**Drive wheel for a 2 kg sand rover with two wheels and a tail**

- Needed: 6 a year.
- Datum: outboard face of the hub's flange, on the axle.
- Hub: flange 42 mm across and 5 mm thick, inboard of the datum; barrel 20 mm, outboard. Four M3 threads on a 32 mm circle.
- Clamping: a metal ring from outboard, and four metal sleeves, 4.5 mm across and 5 mm long, that stand in the wheel.
- Ground: the body's lowest point is 41 mm below the axle, and must pass stones 30 mm high. The rover may be 180 mm high.
- Room: the body's side is 23 mm inboard; the rover's width limit is 32 mm outboard.
- Loads: 1.2 N m at the most, 12 rpm, and about 580 N upward in a 100 mm fall onto a hard floor.
- Loose sand, slopes of 20 degrees, 5 to 30 °C.

The fall decides this wheel: it should give, not just resist. Six spokes, 3.5 mm wide and 10 mm deep, pass 21 mm aside of the axle, so they bend where radial ones would be pushed end-on. Each meets the rim midway between two grousers, away from their stiff roots.

PA12 is tough enough to flex, and sintering makes spokes, rim and grousers in one piece without a mould. The stress in the fall is still estimated close to the nylon's strength, so a drop test must confirm it.

The diameter is 160 mm, which leaves 80 - 41 = 39 mm under the body. Eighteen grousers, 2 mm thick, stand 10.5 mm out of the 32 mm wide rim to grip sand. Rim and tips are crowned by 1 mm.

The 5 mm web matches the sleeves' length, so the screws clamp metal. A collar surrounds the hub's flange with 0.5 mm of play.

The model, in CadQuery:

```python
"""Wheel. About its middle plane, z outward; the outboard face of the hub's flange is at z = 1."""

import math
import cadquery as cq

WHEEL_R = 80                 # over the grousers' crown
TRACK = 184
WHEEL_W = 32
CROWN = 1                    # of rim and grouser tips
RIM_R, RIM_T = 69.5, 3.5     # in the middle of the crown
GROUSERS, GROUSER_T = 18, 2
SPOKES, SPOKE_W, SPOKE_T = 6, 3.5, 10
SPOKE_ASIDE, SPOKE_AT = 21, 30   # each spoke passes the axle this far aside, so that the wheel springs, and meets the rim between two grousers
DISH = 3                     # the spokes meet the rim this far inboard of the hub
WEB_R, WEB_T, WINDOW_CORNER = 24.5, 5, 2.5
PLAY = 0.3                   # on the diameter of the bore for the hub's barrel
SLIP = 0.5                   # all round the hub's flange, inside the collar
LIMITER_D = 4.5
HUB_D = 20
FLANGE_X, FLANGE_T, FLANGE_D, FLANGE_PCD = 88, 5, 42, 32
WEB_X = FLANGE_X + FLANGE_T


def polar(radius, angle):
    return radius * math.cos(math.radians(angle)), radius * math.sin(math.radians(angle))


def bolt_circle(pcd, count, start=0):
    return [polar(pcd / 2, start + 360 * k / count) for k in range(count)]


def half_section(points):
    """The (radius, z) outline of a round piece."""
    return cq.Workplane("XZ").polyline(points).close()


def crowned_section(outer, inner):
    """The (radius, z) outline of a piece as wide as the wheel, with a crowned outside."""
    return (
        cq.Workplane("XZ")
        .moveTo(outer - CROWN, -w)
        .threePointArc((outer, 0), (outer - CROWN, w))
        .lineTo(inner, w)
        .lineTo(inner, -w)
        .close()
    )


def spoke_angle(radius, aside):
    """Where a line along the first spoke, this far aside of the axle, crosses a radius."""
    return SPOKE_AT + math.degrees(math.asin(aside / radius) - math.asin(SPOKE_ASIDE / root))


WHEEL_HOLES = bolt_circle(FLANGE_PCD, 4, 45)

w, web = WHEEL_W / 2, WEB_X - TRACK / 2
bore, hub, inside, face = (HUB_D + PLAY) / 2, FLANGE_D / 2 + SLIP, RIM_R - RIM_T, web + WEB_T
root, back = inside + RIM_T / 4, face - SPOKE_T

wheel = half_section([(bore + 0.5, web), (hub, web), (hub, back), (WEB_R, back), (root, back - DISH), (root, face - DISH), (WEB_R, face), (bore, face), (bore, web + 0.5)]).revolve(360, (0, 0), (0, 1))

# a window lies between the outer side of one spoke and the inner side of the next
window_r = root - RIM_T / 8
near, far = SPOKE_ASIDE + SPOKE_W / 2, SPOKE_ASIDE - SPOKE_W / 2
a, b = spoke_angle(WEB_R, near), spoke_angle(WEB_R, far) + 360 / SPOKES
c, d = spoke_angle(window_r, near), spoke_angle(window_r, far) + 360 / SPOKES
window = (
    cq.Workplane("XY")
    .moveTo(*polar(WEB_R, a))
    .threePointArc(polar(WEB_R, (a + b) / 2), polar(WEB_R, b))
    .lineTo(*polar(window_r, d))
    .threePointArc(polar(window_r, (c + d) / 2), polar(window_r, c))
    .close()
    .extrude(w, both=True)
    .edges("|Z")
    .fillet(WINDOW_CORNER)
)
for k in range(SPOKES):
    wheel = wheel.cut(window.rotate((0, 0, 0), (0, 0, 1), 360 * k / SPOKES))

wheel = wheel.union(crowned_section(RIM_R, inside).revolve(360, (0, 0), (0, 1)))

grouser = crowned_section(WHEEL_R, root + RIM_T / 8).extrude(GROUSER_T / 2, both=True)
for k in range(GROUSERS):
    wheel = wheel.union(grouser.rotate((0, 0, 0), (0, 0, 1), 360 * k / GROUSERS))

wheel = wheel.cut(cq.Workplane("XY").pushPoints(WHEEL_HOLES).circle(LIMITER_D / 2).extrude(w, both=True))

result = wheel
```
